This is the body of a robot arm's largest joint, used at base and shoulder: 600 a year. Datum: where the joint's axis (z) crosses the side port's axis (x).

- Output end at z −86.5: a gear, Ø142 × 42, sits 2 mm inside, on twelve M5 on Ø132.
- Then, inward: seal 30 × 37 × 4, bearing 30 × 42 × 7, bonded stator Ø94 × 38 with 7 mm windings at both ends.
- Rear flange: Ø94 pilot, three M4 on Ø104, seat at z 27.5.
- Circuit board, Ø90, at z 47; we service it from the top, under a cover with six M3 on Ø136.
- Port: shoulder at x 76.5. The next link's Ø139 × 13 spigot is held by twelve radial M4, hidden by a rubber band 2 mm thick and flush at Ø151.

Wires run from board to port. Peak load is 330 N m, as torque or bending. No budget for dies.

Gear, bearing and motor must share one axis, so one casting holds all three: a drum with a 12 mm bulkhead across it and a cup for the stator. The gear's screws thread into the bulkhead, 330 / 0.066 / 12 = 417 N each at peak torque, and up to twice that on one screw in bending. Between cup and drum, a ring about 19 mm wide stays free for wires on their way to the port.

A356 cast in sand round one core suits 600 a year without dies. Bores, port and faces are then milled, and the outside is powder coated. Walls are about 5 mm, for casting more than for strength: bending puts only 330,000 / 62,500 = 5 MPa on the 4 mm port lip before its screw holes.

The top rim slants by 17°. At the port it must rise to z 79 to clear the 150 mm port. Opposite, it drops to z 33, below the board, so fingers and plugs get in. Drum and port meet in an 8 mm blend.

CAD program (build123d, mm):

```python
"""Large housing."""

from dataclasses import dataclass
from functools import cache
from math import acos, cos, radians, sin, tan
from build123d import *

PITCH = {2.5: 0.45, 3: 0.5, 4: 0.7, 5: 0.8, 6: 1, 8: 1.25}
TAP_DRILL = {2.5: 2.05, 3: 2.5, 4: 3.3, 5: 4.2, 6: 5, 8: 6.8}
CLEAR = {2.5: 2.9, 3: 3.4, 4: 4.5, 5: 5.5, 6: 6.6, 8: 9}
SUNK_HEAD = 2.24  # times the thread
LEAD_IN = 0.5


@dataclass(frozen=True)
class Shaft:
    """What sits on a rotor shaft"""
    name: str
    bearing: str
    seat: float
    race: float  # the bearing's outside
    width: float
    seal: tuple  # outside, width
    bore: float
    nose: float  # in the wave generator
    middle: float  # in the rotor
    tail: float  # in the brake star, and threaded for its nut
    tube: tuple  # cable tube: bore, outside
    v_ring: tuple  # on the cable tube: outside, free width
    star: float  # across the spokes
    clutch: tuple  # disc spring on the star: outside, thickness, free and fitted height
    board: float
    board_posts: float  # radius
    screw: float  # of the rear flange
    lines: int  # on the motor's encoder ring


HEAVY = Shaft("Heavy", "6806", 30, 42, 7, (37, 4), 22, 27, 33, 27, (17, 20), (28, 7.5), 42, (35, 1, 1.7, 1.2), 90, 40, 4, 1000)


@dataclass(frozen=True)
class Size:
    """A size of joint. Its axis is z, with the cap above and the output below; the side port looks along x."""
    name: str
    d: float
    wall: float
    blend: float  # between drum and port
    end: float  # from the port's axis down to the output end
    port: float  # from the joint's axis out to the port's shoulder
    band: float
    spigot: float
    seam: tuple  # radial screws: count, thread, length
    rim: tuple  # under the cap: height on the axis, slope
    cap: tuple  # height, edge radius
    cap_screws: tuple  # count, radius
    gear: int  # strain wave size; this and all below
    gear_d: float
    gear_length: float
    teeth_d: float
    spline: tuple  # circular spline: outside, width
    race: float  # crossed rollers
    gear_screws: tuple  # thread, outer radius and length, inner radius and length
    motor: tuple  # stator, rotor, stack, end winding
    motor_torque: float  # without end; twice that for seconds
    shaft: Shaft
    ratings: tuple  # N m rated and peak, degrees a second
    grams: tuple  # flexspline, circular spline, wave generator, outer ring, inner ring, stator, rotor

    outside = property(lambda j: j.d / 2 + DRUM_OVER)
    inside = property(lambda j: j.outside - j.wall)
    lip = property(lambda j: j.d - 2 * BAND_T)
    gear_face = property(lambda j: GEAR_SET_BACK - j.end)
    gear_seat = property(lambda j: j.gear_face + j.gear_length)
    floor = property(lambda j: j.gear_seat + j.shaft.seal[1] + 1 + j.shaft.width)
    stack = property(lambda j: j.floor + WINDING_AIR + j.motor[3])
    rear = property(lambda j: j.stack + j.motor[2] + j.motor[3] + WINDING_AIR)
    cup = property(lambda j: j.motor[0] / 2 + j.wall)
    cup_top = property(lambda j: j.rear + PILOT)
    lug = property(lambda j: j.motor[0] / 2 + j.shaft.screw + 1)
    deck = property(lambda j: j.rear + j.shaft.width + 2.5)
    star = property(lambda j: j.deck + PIN_HEIGHT - STAR_T / 2)
    board = property(lambda j: j.deck + BOARD_SPACER)
    tail_end = property(lambda j: j.star + STAR_T + TAIL_THREAD)


LARGE = Size("Large", 151, 5, 8, 86.5, 76.5, 13, 139, (12, 4, 10), (56, 17), (91, 10), (6, 68),
             32, 142, 42, 80, (110, 17), 116, (5, 66, 35, 50, 35), (94, 60, 38, 7), 4.2, HEAVY, (178, 330, 120), (230, 540, 390, 760, 730, 1080, 520))
DRUM_OVER = 0.25  # the drum stands this far over the nominal size, the port as far under it
BAND_T = 2
SEAM_GAP = 1
SEAM_SINK = 0.3  # of the radial screws' heads under the band
SPIGOT_PLAY = 0.05
GLUE_GAP = 0.06
BEARING_GRIP = 0.01
GEAR_SET_BACK = 2
WINDING_AIR = 1.5
PILOT = 3
STAR_T = 2
PIN_HEIGHT = 3.5
BOARD_SPACER = 13
ENCODER_AIR = 2.2
ENCODER_T = 2.2
TAIL_AIR = ENCODER_AIR + ENCODER_T + 0.5
TAIL_THREAD = BOARD_SPACER - TAIL_AIR - PIN_HEIGHT - STAR_T / 2
HAT_SCREWS = 12
LEAD_ANGLE = -20
LUG_ANGLES = (30, 150, 270)
LEAD_SLOT = 10  # in the motor cup
CAP_BOSS = (9, 17)
STAND = (Align.CENTER, Align.CENTER, Align.MIN)
UP, DOWN = (0, 0, 1), (0, 0, -1)


def polar(radius, angle, z=0):
    return (radius * cos(radians(angle)), radius * sin(radians(angle)), z)


def at(frame, *point):
    return [round(v, 3) for v in (frame * Pos(*point or (0, 0, 0))).position]


def way(frame, *direction):
    return [round(v, 6) for v in (frame * Pos(*direction or UP)).position - frame.position]


def spaced(count, first=0):
    return [first + 360 * k / count for k in range(count)]


def corners(points, closed=True):
    """For each point (x, y) or (x, y, radius): the point itself, or the start, middle and end of the arc that rounds it."""
    out = []
    for k, p in enumerate(points):
        here = Vector(p[0], p[1])
        if len(p) < 3 or not p[2] or not closed and k in (0, len(points) - 1):
            out.append((here,))
            continue
        a, b = ((Vector(*q[:2]) - here).normalized() for q in (points[k - 1], points[(k + 1) % len(points)]))
        half = acos(a.dot(b)) / 2
        out.append((here + a * p[2] / tan(half), here + (a + b).normalized() * (p[2] / sin(half) - p[2]), here + b * p[2] / tan(half)))
    return out


def outline(points, plane=Plane.XY):
    """A sketch through points, rounded where a point has a radius."""
    turns = corners(points)
    with BuildSketch(plane) as sketch:
        with BuildLine():
            for before, turn in zip(turns[-1:] + turns, turns):
                if (turn[0] - before[-1]).length > 1e-6:
                    Line(before[-1], turn[0])
                if len(turn) == 3:
                    ThreePointArc(*turn)
        make_face()
    return sketch.sketch


def oblong(x0, x1, y0, y1, radius=0):
    return [(x0, y0, radius), (x1, y0, radius), (x1, y1, radius), (x0, y1, radius)]


def revolved(profile, mode=Mode.ADD, at=Location()):
    """Revolves a profile of (radius, z) about z."""
    revolve(outline(profile, Plane(at * Plane.XZ.location)), Axis.Z.located(at), mode=mode)


def prism(points, start, end, plane=Plane.XY, mode=Mode.ADD):
    extrude(outline(points, plane.offset(start)), end - start, dir=plane.z_dir, mode=mode)


def ring_profile(bore, outside, z0, z1, edge=0):
    return [(bore / 2, z0, bore and edge), (outside / 2, z0, edge), (outside / 2, z1, edge), (bore / 2, z1, bore and edge)]


def ring(bore, outside, z0, z1, mode=Mode.ADD, at=Location()):
    revolved(ring_profile(bore, outside, z0, z1), mode, at)


def turned(profile, holes=()):
    with BuildPart() as piece:
        revolved(profile)
        drilled(holes)
    return piece.part


@dataclass(frozen=True)
class Drilling:
    """A hole from a point on a face. tap: length of thread, d being its size; sink: countersink across; seat: counterbore across and deep; fine: a fine pitch."""
    at: tuple
    along: tuple
    d: float
    depth: float
    tap: float = 0
    sink: float = 0
    seat: tuple = ()
    ream: bool = False
    blind: bool = False
    fine: float = 0

    pitch = property(lambda h: h.fine or PITCH[h.d])


def tapped(at, along, size, length, **more):
    """A blind thread, drilled three pitches deeper."""
    return Drilling(at, along, size, length + 3 * PITCH[size], tap=length, blind=True, **more)


def tapped_through(at, along, size, length):
    return Drilling(at, along, size, length, tap=length)


@cache
def drill_shape(d, depth, tap, sink, seat, blind):
    core = TAP_DRILL[d] / 2 if tap and blind else d / 2
    top = seat[0] if seat else d
    mouth = ([(sink / 2, 0), (top / 2, (sink - top) / 2)] if sink else [(top / 2, 0)]) + ([(top / 2, seat[1]), (d / 2, seat[1])] if seat else [])
    return turned([(0, 0), *mouth, *([(d / 2, tap), (core, tap)] if tap and blind else []), (core, depth), (0, depth + blind * core * tan(radians(31)))])


def drilled(holes):
    if holes:
        add([Plane(h.at, z_dir=h.along).location * drill_shape(h.d, h.depth, h.tap, h.sink, h.seat, h.blind) for h in holes], mode=Mode.SUBTRACT)


def port_frame(distance):
    return Pos(distance, 0, 0) * Rot(0, 90, 0)


def seam_holes(j, frame=Location(), in_spigot=False):
    """The radial screws under a band: countersunk in the port's lip, tapped in the spigot"""
    count, d, length = j.seam
    z, holes = (j.band - SEAM_GAP) / 2, []
    for a in spaced(count, 180 / count):
        inward = tuple(way(frame, *polar(-1, a)))
        if in_spigot:
            holes.append(tapped(tuple(at(frame, *polar(j.spigot / 2, a, z))), inward, d, length - (j.lip - j.spigot) / 2 + 1.5))
        else:
            holes.append(Drilling(tuple(at(frame, *polar(j.lip / 2, a, z))), inward, CLEAR[d], (j.lip - j.spigot) / 2 + 1, sink=SUNK_HEAD * d + 2 * SEAM_SINK))
    return holes


def throat(j):
    return j.spigot / 2 - 3


def cut_socket(j, frame):
    """Turns the end of a port into a lip, with the band's seat outside and the spigot's inside."""
    top, r = j.band - SEAM_GAP, j.spigot / 2
    revolved([(0, 0), (r, 0), (r, top - LEAD_IN), (r + LEAD_IN, top), (j.lip / 2, top), (j.lip / 2, 0), (j.d / 2 + 9, 0), (j.d / 2 + 9, 40), (0, 40)], Mode.SUBTRACT, frame)


def rim_plane(j, lift=0):
    return Plane(Pos(0, 0, j.rim[0]) * Rot(0, -j.rim[1], 0)).offset(lift)


def rim_height(j, x):
    return j.rim[0] + x * tan(radians(j.rim[1]))


def cap_angles(j):
    return spaced(j.cap_screws[0], 180 / j.cap_screws[0])


@cache
def housing_skin(j):
    """Drum and port with their blend, all three ends over length."""
    with BuildPart() as skin:
        Cylinder(j.outside, 2 * j.end + 40, rotation=(0, 0, 180))
        with Locations(Plane.YZ):
            Cylinder(j.d / 2 - DRUM_OVER, j.port + j.band + 10, align=STAND, rotation=(0, 0, 90))
        fillet(skin.edges().filter_by(GeomType.BSPLINE), j.blend)
    return skin.part


@cache
def housing_room(j):
    """The cast hollow round the motor cup, open to the cap and to the port"""
    bore = j.d / 2 - DRUM_OVER - j.wall
    with BuildPart() as room:
        revolved([(0, -j.port), (bore, -j.port), (bore, -9), (throat(j), -5), (throat(j), 40), (0, 40)], at=port_frame(j.port))
        ring(0, 2 * j.outside - 1, -2 * j.end, j.floor, Mode.SUBTRACT, Rot(0, 0, 180))
        revolved([(0, j.floor), (j.inside, j.floor), (j.inside, j.cap[0] + 20), (0, j.cap[0] + 20)], at=Rot(0, 0, 180))
        revolved([(0, j.floor), (j.cup + 1.5, j.floor), (j.cup, j.floor + 1.5), (j.cup, j.cup_top), (0, j.cup_top)], Mode.SUBTRACT)
        for a in LUG_ANGLES:
            ring(0, 2 * j.shaft.screw + 2, j.floor, j.cup_top, Mode.SUBTRACT, Pos(*polar(j.lug, a)))
        for a in cap_angles(j):
            r, half = j.cap_screws[1], CAP_BOSS[0] / 2
            prism([(r - half, -half, half), (j.outside - 1, -half), (j.outside - 1, half), (r - half, half, half)], rim_height(j, polar(r, a)[0]) - CAP_BOSS[1], j.cap[0] + 20, Plane(Rot(0, 0, a)), Mode.SUBTRACT)
    return room.part


def housing_bores(j):
    """From the output end: gear, seal, bearing, end winding and stator, each as diameter, from, to"""
    s = j.shaft
    return [(j.gear_d + SPIGOT_PLAY, -j.end, j.gear_seat), (s.seal[0], j.gear_seat, j.floor - s.width), (s.race - BEARING_GRIP, j.floor - s.width, j.floor),
            (j.motor[0] - 2, j.floor, j.stack), (j.motor[0] + GLUE_GAP, j.stack, j.cup_top)]


def gear_seat_holes(j):
    d, radius = j.gear_screws[:2]
    return [tapped_through(polar(radius, a, j.gear_seat), UP, d, j.floor - j.gear_seat) for a in spaced(HAT_SCREWS, 180 / HAT_SCREWS)]


def lug_holes(j):
    return [tapped(polar(j.lug, a, j.cup_top), DOWN, j.shaft.screw, 7.5) for a in LUG_ANGLES]


def rim_holes(j):
    """Spot-faced, since the rim slopes."""
    spots = [polar(j.cap_screws[1], a) for a in cap_angles(j)]
    return [tapped((x, y, rim_height(j, x) + 1.2), DOWN, 3, 13, seat=(5, 2.4)) for x, y, _ in spots]


j = LARGE

bores = housing_bores(j)
with BuildPart() as piece:
    add(housing_skin(j))
    split(bisect_by=rim_plane(j), keep=Keep.BOTTOM)
    split(bisect_by=Plane.XY.offset(-j.end))
    add(housing_room(j), mode=Mode.SUBTRACT)
    steps = [(d / 2, z) for d, *ends in bores for z in ends]
    (r0, z0), (r1, z1) = steps[0], steps[-1]
    revolved([(0, z0), (r0 + LEAD_IN, z0), (r0, z0 + LEAD_IN), *steps[1:-1], (r1, z1 - LEAD_IN), (r1 + LEAD_IN, z1), (0, z1)], Mode.SUBTRACT)
    prism(oblong(0, j.cup + 1, -LEAD_SLOT / 2, LEAD_SLOT / 2), j.stack + j.motor[2], j.cup_top, Plane(Rot(0, 0, LEAD_ANGLE)), Mode.SUBTRACT)
    cut_socket(j, port_frame(j.port))
    drilled(gear_seat_holes(j) + lug_holes(j) + rim_holes(j) + seam_holes(j, port_frame(j.port)))

result = piece.part
```
